- This part closes the service opening at the back of a delivery robot and holds two charging bars and two switches.
- Datum: the centre of the steel bracket's outer face, behind the part. The robot's rear limit is 23 mm out from it.
- Bracket: 3.4 mm holes at ±40 across, ±13 up, for screws driven from inside.
- Surrounding cover: a window of 147.6 x 45.6 mm, corners R8.8.
- Bars: 58 x 10 x 4 mm, lying across at ±10 up, outer faces at the rear limit. M3 threads at ±24 take fixing screws from inside; one at +11 takes a ring terminal, also from inside.
- Switches: 19 mm thread at ±58 across, with 23 mm ring nuts behind.
- Electrical: 25.2 V, 8 A fuse; the material must not feed a flame.
- Quantity: 3,000 a year.

The bars are live at the dock, so the carrier is an insulator: flame-retardant ABS V0, moulded as an open box with 2.5 mm walls.

The outline of 146 x 44 mm leaves at least 0.8 mm all round in the cover's window. The depth is 23 − 4 = 19 mm, which brings the bars' faces to the rear limit. All sides lean 1 degree for the mould.

Four 5.8 mm bosses stand on the bracket at its screw pattern, with pilot holes 16 mm deep for 2.9 mm tapping screws. The face has two 19.2 mm switch holes and four 3.4 mm holes for the bars' screws.

A ring terminal must touch brass, not plastic. Each bar therefore has a window of 34 x 8 mm behind it. The window is 2 mm lower than the bar, so the bar still rests on 1 mm of face along both edges.

The model, in FreeCAD:

```python
"""Contact carrier. The origin is the brief's datum; x runs across, y along the robot's height, and z (UP below) points out of the robot."""

import math
import FreeCAD as App
import Part
from FreeCAD import Vector

SIDES = (-1, 1)
DOWN = Vector(0, 0, -1)
UP = Vector(0, 0, 1)
DEPTH = 490
DRAFT = 0.6
SERVICE = (146, 44)
SERVICE_Y = 222
BAR_W = 10
BAR_T = 4
BAR_PITCH = 20
SWITCH_PITCH = 116
CARRIER_BOSSES = (80, 26)
CARRIER_WALL = 2.5
BAR_SCREWS = 48
CLEAR = {3: 3.4, 4: 4.5, 5: 5.5, 6: 6.6, 8: 9}  # ISO 273 medium
PILOT = 2.4  # for 2.9 mm tapping screws


def slope(degrees):
    return math.tan(math.radians(degrees))


def grid(middle, spans):
    return [(middle[0] + i * spans[0] / 2, middle[1] + j * spans[1] / 2) for i in SIDES for j in SIDES]


def level(points, z):
    return [Vector(x, y, z) for x, y in points]


def rods(points, way, d, length, draft=0):
    """Round bars from these points; with draft they grow along the way."""
    if draft:
        return [Part.makeCone(d / 2, d / 2 + length * slope(draft), length, p, way) for p in points]
    return [Part.makeCylinder(d / 2, length, p, way) for p in points]


def rounded_rectangle(width, height, radius, z):
    x, y = width / 2, height / 2
    cx, cy = x - radius, y - radius
    return Part.Wire([
        Part.makeCircle(radius, Vector(cx, cy, z), UP, 0, 90),
        Part.makeLine(Vector(cx, y, z), Vector(-cx, y, z)),
        Part.makeCircle(radius, Vector(-cx, cy, z), UP, 90, 180),
        Part.makeLine(Vector(-x, cy, z), Vector(-x, -cy, z)),
        Part.makeCircle(radius, Vector(-cx, -cy, z), UP, 180, 270),
        Part.makeLine(Vector(-cx, -y, z), Vector(cx, -y, z)),
        Part.makeCircle(radius, Vector(cx, -cy, z), UP, 270, 360),
        Part.makeLine(Vector(x, -cy, z), Vector(x, cy, z)),
    ])


CARRIER_H = DEPTH / 2 - SERVICE_Y - BAR_T


def carrier_body(inset=0):
    height = CARRIER_H - inset
    sections = []
    for z in (0, height):
        d = inset + z * slope(1)
        sections.append(rounded_rectangle(SERVICE[0] - 2 * d, SERVICE[1] - 2 * d, 8 - d, z))
    return Part.makeLoft(sections, True, True)


bosses = level(grid((0, 0), CARRIER_BOSSES), 0)
carrier = carrier_body().cut(carrier_body(CARRIER_WALL))
carrier = carrier.multiFuse(rods(bosses, UP, 5.8, CARRIER_H - 1, draft=DRAFT)).removeSplitter()

cuts = rods(bosses, UP, PILOT + 0.1, 16, draft=-DRAFT)
cuts += rods([Vector(s * SWITCH_PITCH / 2, 0, CARRIER_H) for s in SIDES], DOWN, 19.2, 3)
cuts += rods(level(grid((0, 0), (BAR_SCREWS, BAR_PITCH)), CARRIER_H), DOWN, CLEAR[3], 3)

# the ring terminals lie on the bars in these windows
window = Part.Face(rounded_rectangle(BAR_SCREWS - 14, BAR_W - 2, 2, CARRIER_H)).extrude(DOWN * CARRIER_WALL)
cuts += [window.translated(Vector(0, s * BAR_PITCH / 2, 0)) for s in SIDES]

result = carrier.cut(cuts).removeSplitter()
Part.show(result)
```
